Three posts in each small holding brake, 180,000 a year, keep a fixed plate at the right distance from the magnet body and guide the armature between them. Each stands round an M2.5 screw, tightened to about 1 kN, on a 44.6 mm circle; the friction disc turning inside that circle is 39.8 mm across. The armature and the disc are each 3 mm thick and must have 0.12 mm of free travel in all, though both vary from batch to batch; the armature slides on the posts in slots 4.35 mm wide and pushes each sideways with 16 N.

The post's length sets the brake's air gap of 0.12 mm: 3 + 3 + 0.12 = 6.12 mm. Holding armature and disc to a few hundredths would be dear, so the posts are ground in grades 0.02 mm apart, and a set is picked to suit the measured parts.

The outside is 4.2 mm. That leaves 0.15 mm of play in the armature's slots, so it slides freely with little rattle, and 0.3 mm to the rim of the turning disc. The 2.7 mm bore passes the screw closely, which keeps the post in its place.

The wall is then 0.75 mm with a section of 8.1 mm², and 1 kN makes 123 MPa, which cold-worked C10C carries. The 16 N from the armature is slight beside that. A short tube in this number is formed cold from wire and pierced, with almost no waste, and only its ends are ground.

CAD program (CadQuery, mm):

```python
"""Brake spacer. Its length sets the air gap. Spacers are ground in grades 0.02 apart, and picked to suit the measured armature and disc."""

import cadquery as cq

BRAKE_L = 22.5
BRAKE_BACK_X = 121.3
BRAKE_X = BRAKE_BACK_X - BRAKE_L
AIR_GAP = 0.12
ARMATURE_T = 3
DISC_T = 3
ARMATURE_X = BRAKE_X - AIR_GAP - ARMATURE_T
DISC_X = ARMATURE_X - DISC_T
SPACER_D = 4.2
SPACER_BORE = 2.7
outside = SPACER_D
bore = SPACER_BORE
length = BRAKE_X - DISC_X

result = cq.Workplane("XY").circle(outside / 2).circle(bore / 2).extrude(length)
```
